An operator steers a hanging gripper by two grips, and this part is the crossbar that carries them at the end of a single round outrigger tube, 32 mm in diameter, which meets it at mid-length. From that middle, flat seats 50 mm wide for the grips and their button stations stand at 240 mm to each side, and two more for valves at 70 mm to one side and 150 mm to the other, at various angles round the bar. A steel cap 3 mm thick is welded on each end of the bar, and the outrigger has a 4 mm vent of its own. One hand may push 200 N on a grip whose centre is about 105 mm off the bar's axis; the hall is dry, and 40 are needed a year.

The seats point in different directions, so a round bar suits them: each can be welded at its own angle without a special joint.

- **Length:** 530 mm. The outer seats are centred 480 mm apart and are 50 mm wide, so they end flush with the bar.
- **Diameter:** 32 mm, as the outrigger, so both come from the same stock and the outrigger's coped end fits round the bar.
- **Wall:** 2 mm. One push gives 200 N x 240 mm = 48 N m at the middle, or 36 MPa. The grip's offset adds 21 N m of twist, about 8 MPa.

That leaves ample margin in S235 and keeps the weight at the operator's end low. The tube is sawn to length, and powder-coated after welding. Without a hole the welded caps would seal it, and heated air would blow through the last weld and could blister the coat in the oven. So it has a 4 mm vent through one wall at mid-length, drilled before welding on the side where the outrigger covers it, so that the air leaves by the outrigger's own vent. The push's stress is about three times as high at the hole's edge, some 115 MPa, which is still only half of S235's yield strength of 235 MPa.

CAD program (CadQuery, mm):

```python
"""Front bar. It runs along z from one end at z = 0; its middle, from which the seats are measured, is at z = 265."""

import cadquery as cq

TUBE_D = 32
TUBE_WALL = 2
FRONT_BAR = 530


def round_tube(d, wall, length):
    return cq.Workplane("XY").circle(d / 2).circle(d / 2 - wall).extrude(length)


def make_front_bar():
    tube = round_tube(TUBE_D, TUBE_WALL, FRONT_BAR)
    vent = (
        cq.Workplane("YZ", origin=(-TUBE_D / 2, 0, FRONT_BAR / 2))
        .circle(4 / 2)
        .extrude(TUBE_WALL + 0.5)
    )
    return tube.cut(vent)  # vent into the outrigger, which meets this side


result = make_front_bar()
```
